On the docking face of a robot tool changer, this ring carries electrical contacts and retains six air tubes. Depths are downward from the metal body it bolts to, angles from +x.

- A steel ring 44 mm across passes through it. The body is 70 mm across. From 220 to 325° a plastic contact block is screwed to its rim and reaches down beside the ring, with its inner face at R35.
- Twelve contact sockets, 2.02 mm across and gripped over 8 mm, at R31.5 in fours about 0/120/240°, 7.5° apart; 24 V. The body is notched above each four, from R25 outward, so that their terminals stand clear of its metal.
- Six sprung tubes, guided in the body, at R30, from 30° in steps of 60°: 4 mm across, with a 5.4 mm collar above a 0.42 mm cone. Fully out, the collar's wide edge lies at 6 mm. Each tube moves 2 mm up.
- A washer, 7 mm across and 0.5 mm thick, lies round each tube against the body and must be backed.
- Body threads: M3 at R28.5, 60/180/300°; one 3 mm dowel at 195°, standing 3 mm proud.
- The docked tool lies at 9.5 mm and must not touch.
- 0 to 60 °C; 300 a year, no mould.

The ring must insulate, grip pressed sockets and cut cleanly without a mould. Black acetal rod, turned and then drilled from both sides, does all three.

The sockets set the thickness of 8 mm, which also leaves 1.5 mm to the docked tool. Their holes are 2.0 mm, so the 2.02 mm sockets hold by their own fit.

Acetal grows with heat, and the dowel holds the ring at one side. The farthest tube hole is 58 mm from it, so a rise of 40 °C moves that hole by about 58 × 40 × 0.00011 = 0.26 mm. The aluminium body grows by 0.05 mm over the same length, which leaves a shift of 0.2 mm between them. The ring therefore doesn't guide the tubes. Its holes are 4.5 mm, which leaves 0.25 mm all round. Each tube's collar runs in a 6 mm bore, which leaves 0.3 mm all round, and rests on the cone that the drill leaves, which centres it.

Recesses 7.3 mm wide and 0.5 mm deep hold the washers against the body. The screws get washers too, in 7.5 mm counterbores, to spread their load on the plastic. A reamed hole takes the dowel.

The ring is turned to 69 mm. At the body's 70 mm it has no gap to the contact block at R35, and at 60 °C it pushes the block outward by nearly 0.2 mm. At 69.5 mm the gap is 0.25 mm, which leaves under 0.1 mm for errors of turning and of the dowel's place. At 69 mm the gap is 0.5 mm, of which 0.3 mm is left at 60 °C.

Collar bores of 5.8 mm have only 0.2 mm all round, which the shift uses up, and leave nothing for errors of drilling at 60 °C. The bores of 6 mm leave 0.1 mm for them. They are 5.82 mm deep down to the cone, so that the collars rest at 6 mm, and the washers keep a rim 0.5 mm wide to bear on.

The part in CadQuery (millimetres):

```python
"""Insulating ring. Its underside is at z = 0; the body, from which the brief's depths run down, is at z = RING_H."""

from math import cos, radians, sin
import cadquery as cq

CLEARANCE = {2.5: 2.9, 3: 3.4, 4: 4.5}
EDGE = 0.3
DOWEL_D = 3
SLIP = 0.03
FACE_Z = 7.5  # height of its underside in the whole tool changer, as are BODY_Z and TUBE_Z
RING_D, RING_H = 69, 8  # narrower than the body, with room to grow beside the contact block
RING_BORE = 44.1
RING_SCREW_R, RING_SCREW_ANGLES, RING_DOWEL_ANGLE = 28.5, (60, 180, 300), 195
RING_COUNTERBORE_D, RING_COUNTERBORE_H = 7.5, 3.8  # for a screw with its washer
PROBE_R, PROBE_STEP, PROBES_IN_GROUP = 31.5, 7.5, 4
BODY_Z = FACE_Z + RING_H
NOTCH_ANGLES = (0, 120, 240)
USER_PORT_R, USER_PORT_ANGLES = 30, (270, 330, 30, 90, 150, 210)
DRILL_POINT = 0.3  # of a twist drill, in diameters
WASHER_T = 0.5
WASHER_ROOM_D = 7.3  # a washer closes the gland of the tube's seal and bears on the ring
TUBE_Z = 4.5
TUBE_HOLE_D = 4.5  # the tube is guided in the body; the ring is free to grow with heat
COLLAR_D = 5.4
COLLAR_Z = 5
COLLAR_ROOM_D = 6  # room for the ring's growth and for errors of drilling
COLLAR_ROOM_H = BODY_Z - TUBE_Z - COLLAR_Z - DRILL_POINT * (COLLAR_ROOM_D - COLLAR_D)
SOCKET_D = 2


def polar(radius, angle):
    return radius * cos(radians(angle)), radius * sin(radians(angle))


def around(radius, angles):
    return [polar(radius, angle) for angle in angles]


def fan(middles, step):
    """The angles of the probes in groups about these middles."""
    return [middle + (k - (PROBES_IN_GROUP - 1) / 2) * step for middle in middles for k in range(PROBES_IN_GROUP)]


def turned(points):
    """A piece turned about z from its half section."""
    return cq.Workplane("XZ").polyline(points).close().revolve(360, (0, 0), (0, 1))


def reamed(diameter, depth, mouth=EDGE, lead=EDGE):
    """The room of a reamed hole below z = 0, with its lead-in."""
    return turned([(0, 0), (diameter / 2 + mouth, 0), (diameter / 2, -lead), (diameter / 2, -depth), (0, -depth)])


def passage(diameter, depth):
    """The room of a drilled hole below z = 0, with the drill's point."""
    return turned([(0, 0), (diameter / 2, 0), (diameter / 2, -depth), (0, -depth - DRILL_POINT * diameter)])


RING_DOWEL = polar(RING_SCREW_R, RING_DOWEL_ANGLE)
RING_PROBES = around(PROBE_R, fan(NOTCH_ANGLES, PROBE_STEP))
USER_PORTS = around(USER_PORT_R, USER_PORT_ANGLES)

ring = (
    cq.Workplane("XY")
    .circle(RING_D / 2)
    .circle(RING_BORE / 2)
    .extrude(RING_H)
    .edges("%CIRCLE")
    .chamfer(EDGE)
)

# user ports and probes, from above
ring = (
    ring.faces(">Z")
    .workplane(origin=(0, 0, RING_H))
    .pushPoints(USER_PORTS)
    .hole(TUBE_HOLE_D)
    .pushPoints(USER_PORTS)
    .hole(WASHER_ROOM_D, WASHER_T)
    .pushPoints(RING_PROBES)
    .hole(SOCKET_D)
)
collar_room = passage(COLLAR_ROOM_D, COLLAR_ROOM_H)
for x, y in USER_PORTS:
    ring = ring.cut(collar_room.translate((x, y, RING_H)))

# screws, from below, where the angles run the other way
ring = (
    ring.faces("<Z")
    .workplane(origin=(0, 0, 0))
    .pushPoints(around(RING_SCREW_R, [-angle for angle in RING_SCREW_ANGLES]))
    .cboreHole(CLEARANCE[3], RING_COUNTERBORE_D, RING_COUNTERBORE_H)
)

ring = ring.cut(reamed(DOWEL_D + SLIP, RING_H).translate((*RING_DOWEL, RING_H)))

result = ring
```
